In a hand spanner, this part turns a MAS 403 BT40 pull stud at up to 150 N·m either way, from an 880 N pull 170 mm from the stud's axis, among oil and chips; 10,000 are needed a year. Measured from the stud's seating face, it must pass a 23 mm collar 6 mm high, with flats 19 mm across and 13 mm long on all or only the upper 3 mm, then a 10 mm neck, and a 15 mm knob with its rim at 28 mm and a shoulder at 45 to 90 degrees to the axis. From 87.5 to 213.5 mm from the stud's axis it fills a soft sleeve's pocket, 15.2 × 8.7 mm at the mouth and narrowing 0.5 degrees a side, which it must stretch by 0.4 mm a side; each broad face of the pocket has five cross grooves, 9 mm long and 1.3 mm deep, every 12 mm from 159.5 mm outward.

The flats are too shallow to hold a spanner level, so the head is a 25 mm thick fork. A 19.2 mm recess drives the flats, and a 10.6 mm slot round the neck stops it rolling. On 3 mm flats the head's back is level with the knob's rim, so a 2.5 mm chamfer there clears the 45 degree shoulder.

Each jaw carries about 150 / 0.013 = 11.5 kN. That calls for a hard skin on a tough core: 20MnCr5, drop forged, milled, then carburised. Forging also gives the change from a 34 mm wide head to a 16 × 9.5 mm shank without cutting away a solid block. Hollow blends avoid a step, and the shank's inner end, 118 mm from the hand, sees 880 × 118 / 340 = 305 MPa.

The tang starts at the shank's section and tapers with the pocket. Five round ribs on each broad face, 1.3 mm high, lock into the sleeve's grooves. The sides have 5 degrees of draft from a parting at the widest section.

The part in build123d (millimetres):

```python
"""Body. x = 0 is at the prongs' tips and z = 0 on the forging's parting plane.

The stud's axis is at x = -10.5 and its seating face at z = 9.5, or at 12.5 with 3 mm flats; the stud points to -z, the tang to -x.
"""

from math import radians, tan
from build123d import *

LENGTH = 230
HEAD_W, HEAD_T = 34, 25
FACE_Z = 9.5
BACK_Z = FACE_Z - HEAD_T
SHANK_W, SHANK_T = 16, 9.5
FACE_FALL, SHANK_FALL = 1.7, 0.6  # how far the convex sides fall in from the parting
BACK_FALL = 6.5  # the back is narrower than the face
EDGE_R = 2.5
FORGE_DRAFT = 5  # leaves a faint ridge along the sides
SIDE_BLEND, FACE_BLEND, BACK_BLEND = (-26, -63), (-23, -66), (-27, -58)  # x at the head, x at the shank
SHOULDER_L = 5
BLEND_STEPS = 20
NOSE_X, NOSE_L, NOSE_FALL = -2, 4.5, 2.5
STOCK = 1  # milled off the face and the back
TANG_L = 126
TANG_TAPER = 0.5  # degrees a side, the draft of the grip's core
TANG_END_R = 2
RIB_R, RIB_H, RIB_L, RIB_ROOT_R = 1.5, 1.3, 9, 0.5  # forged across both faces of the tang, to lock in the grip's grooves
RIB_X, RIB_PITCH, RIBS = -170, 12, 5
STUD_X = -10.5
COLLAR_D = 23
JAW_W = 19.2
RECESS_DEPTH = 7
RECESS_END_R, RECESS_CORNER_R = 22, 4.5
FLOOR_R = 1  # root of the jaws; it begins beyond the collar
RECESS_CENTRE_X = STUD_X - COLLAR_D / 2 + RECESS_END_R
SLOT_W, SEAT_D = 10.6, 11
TIP_R = 1.5
JAW_CHAMFER, NECK_CHAMFER, SEAT_CHAMFER = 0.3, 0.8, 1
KNOB_CHAMFER = 2.5  # on 3 mm flats, clears the 45 degree cone under the stud's knob by 0.3
MOUTH_X = -98


def forged_section(x, width, top, bottom, top_fall, bottom_fall):
    """Flat top and bottom, round edges, and convex sides that leave the parting at the draft angle."""
    with BuildSketch(Plane.YZ.offset(x)) as section:
        with BuildLine():
            for z, fall in ((top, top_fall), (bottom, bottom_fall)):
                side = TangentArc((width / 2, 0), (width / 2 - fall, z), tangent=(-abs(z) * tan(radians(FORGE_DRAFT)), z))
                mirror(side, about=Plane.YZ)
                Line((width / 2 - fall, z), (fall - width / 2, z))
        make_face()
        fillet([corner for corner in section.vertices() if abs(corner.Y) > 1], EDGE_R)
    return section.sketch


def blended(x, blend, head, shank):
    """A size on its way from head to shank, over a short shoulder and a long hollow."""
    start, end = blend
    t, shoulder = min(max((start - x) / (start - end), 0), 1), SHOULDER_L / (start - end)
    return head + (shank - head) * (t**2 / shoulder if t < shoulder else 1 - (1 - t) ** 2 / (1 - shoulder))


def head_section(x, less=0):
    return forged_section(
        x,
        blended(x, SIDE_BLEND, HEAD_W, SHANK_W) - 2 * less,
        blended(x, FACE_BLEND, FACE_Z + STOCK, SHANK_T / 2),
        blended(x, BACK_BLEND, BACK_Z - STOCK, -SHANK_T / 2),
        blended(x, FACE_BLEND, FACE_FALL, SHANK_FALL),
        blended(x, BACK_BLEND, BACK_FALL, SHANK_FALL),
    )


def shank_section(x, less=0):
    return forged_section(x, SHANK_W - 2 * less, SHANK_T / 2 - less, less - SHANK_T / 2, SHANK_FALL, SHANK_FALL)


def tang(less=0):
    taper = tan(radians(TANG_TAPER))
    with BuildPart() as bar:
        loft([shank_section(MOUTH_X, less), shank_section(MOUTH_X - TANG_L, less + TANG_L * taper)])
        fillet(bar.faces().sort_by(Axis.X)[0].edges(), TANG_END_R)
        # Ribs with round ends and roots
        with BuildSketch():
            SlotOverall(RIB_L, 2 * RIB_R, rotation=90)
            split(bisect_by=Plane.YZ)
        rib = revolve(axis=Axis.Y, mode=Mode.PRIVATE)
        for k in range(RIBS):
            x = RIB_X - k * RIB_PITCH
            z = SHANK_T / 2 - less - (MOUTH_X - x) * taper + RIB_H - RIB_R
            with Locations((x, 0, z), (x, 0, -z)):
                add(rib)
            fillet(bar.edges(Select.NEW), RIB_ROOT_R)
    return bar.part


def forging():
    """The body as it leaves the trimming press."""
    start, end = FACE_BLEND
    with BuildPart() as blank:
        # Nose: rounded in plan, drafted at its end
        loft([head_section(NOSE_X + NOSE_L * t, NOSE_FALL * t**2) for t in (0, 0.25, 0.5, 0.75, 1)])
        for lean in (FORGE_DRAFT, -FORGE_DRAFT):
            split(bisect_by=Plane.YZ.offset(NOSE_X + NOSE_L - 0.1).rotated((0, lean, 0)), keep=Keep.BOTTOM)
        # Head, blend, shank and tang
        extrude(head_section(start), NOSE_X - start, dir=(1, 0, 0))
        loft([head_section(start + (end - start) * k / BLEND_STEPS) for k in range(BLEND_STEPS + 1)])
        extrude(shank_section(MOUTH_X), end - MOUTH_X, dir=(1, 0, 0))
        add(tang())
    return blank.part


def recess_plan():
    with BuildSketch() as plan:
        with Locations((RECESS_CENTRE_X, 0)):
            Circle(RECESS_END_R)
        Rectangle(LENGTH, JAW_W, mode=Mode.INTERSECT)
        fillet(plan.vertices().group_by(Axis.X)[0], RECESS_CORNER_R)
    return plan.sketch


def slot_plan():
    with BuildSketch() as plan:
        SlotCenterToCenter(-2 * STUD_X, SLOT_W)
    return plan.sketch


def with_lead_in(plan):
    """An opening of the fork, rounded out at the prongs' tips."""
    with BuildSketch() as opening:
        add(plan)
        Rectangle(HEAD_W, HEAD_W, align=(Align.MIN, Align.CENTER))
        fillet(opening.vertices().filter_by_position(Axis.X, -0.1, 0.1).sort_by(Axis.Y)[1:3], TIP_R)
    return opening.sketch


face, back = Plane.XY.offset(FACE_Z), Plane.XY.offset(BACK_Z)
floor = face.offset(-RECESS_DEPTH)
with BuildPart() as body:
    add(forging())
    # Milled face, back and tips
    with Locations(back):
        Box(LENGTH, 2 * HEAD_W, HEAD_T, align=(Align.MAX, Align.CENTER, Align.MIN), mode=Mode.INTERSECT)
    # Recess for the collar's flats
    with BuildPart(mode=Mode.SUBTRACT) as recess:
        extrude(floor * with_lead_in(recess_plan()), RECESS_DEPTH)
        fillet(recess.edges().group_by(Axis.Z)[0], FLOOR_R)
    # Slot for the neck
    extrude(back * with_lead_in(slot_plan()), HEAD_T, mode=Mode.SUBTRACT)
    # Chamfers, running straight out at the tips
    for plane, plan, size, way in (
        (face, recess_plan(), JAW_CHAMFER, -1),
        (floor, slot_plan(), NECK_CHAMFER, -1),
        (back, slot_plan(), KNOB_CHAMFER, 1),
    ):
        with BuildSketch(plane):
            add(plan)
            offset(amount=size)
        extrude(amount=2 * size * way, taper=45, mode=Mode.SUBTRACT)
    # Seat for the neck at the slot's end
    with Locations(floor * Pos(STUD_X, 0)):
        CounterSinkHole(SEAT_D / 2, SEAT_D / 2 + SEAT_CHAMFER, counter_sink_angle=90)

result = body.part
```
